This part joins a tilting frame of our glass loader to its pivot. The frame's main member is a 100 x 100 x 6 hollow section, parallel to the pivot axis. With the frame upright and the pivot axis as zero, the section's near side face is 80 mm out and its underside 60 mm up.

A 50 mm stub shaft, with a 60 mm head to be welded behind, goes through the part into a pillow block right beside it. The block's seat is a flat surface 57 mm below the axis, and the part turns over its edge through 95 degrees, from 5 outward of upright to 90 inward.

Two of these carry a frame. Each takes up to 6 kN at the stub, about 40 mm to one side of the part. Four per machine make 240 a year.

The hollow section sits diagonally above and outside the pivot, so a flat plate with an inner corner suits it. The corner lies against the section's underside and near face, 90 mm along each. The section's own corner is round, with a radius of 9 mm, so 81 mm on each side touch and take the weld. The forces then run into two walls at right angles, so neither wall has to bend alone.

I laser-cut it from 20 mm S235. The load acts 40 mm to the side: 6 kN x 40 mm = 240 N m, which tries to twist the plate out of its plane. The thickness is there for that.

Round the axis the outline stays within 52 mm, so it passes 5 mm above the bearing's seat at every angle. The hole is 50.5 mm, an easy fit for the stub before its head is welded, and at least 19 mm of metal remain round it. From there two straight edges widen toward the section. The lug is painted after welding.

The part in CadQuery (millimetres):

```python
"""Pivot lug, lying flat on z = 0: the pivot axis is the z axis, x points outward, and y points up when the frame is upright."""

import cadquery as cq

PIVOT_D = 50
BEAM_TUBE, BEAM_U, BEAM_W, LUG_THICK = (100, 100, 6), 80, 60, 20
ARM_FOOT = BEAM_W + BEAM_TUBE[1]

outline = [
    (-45, -20),
    (-20, -45),
    (25, -45),
    (BEAM_U + 90, BEAM_W - 10),
    (BEAM_U + 90, BEAM_W),
    (BEAM_U, BEAM_W),
    (BEAM_U, ARM_FOOT - 10),
    (BEAM_U - 10, ARM_FOOT - 10),
    (-45, 20),
]

result = (
    cq.Workplane("XY")
    .polyline(outline)
    .close()
    .moveTo(0, 0)
    .circle((PIVOT_D + 0.5) / 2)
    .extrude(LUG_THICK)
)
```
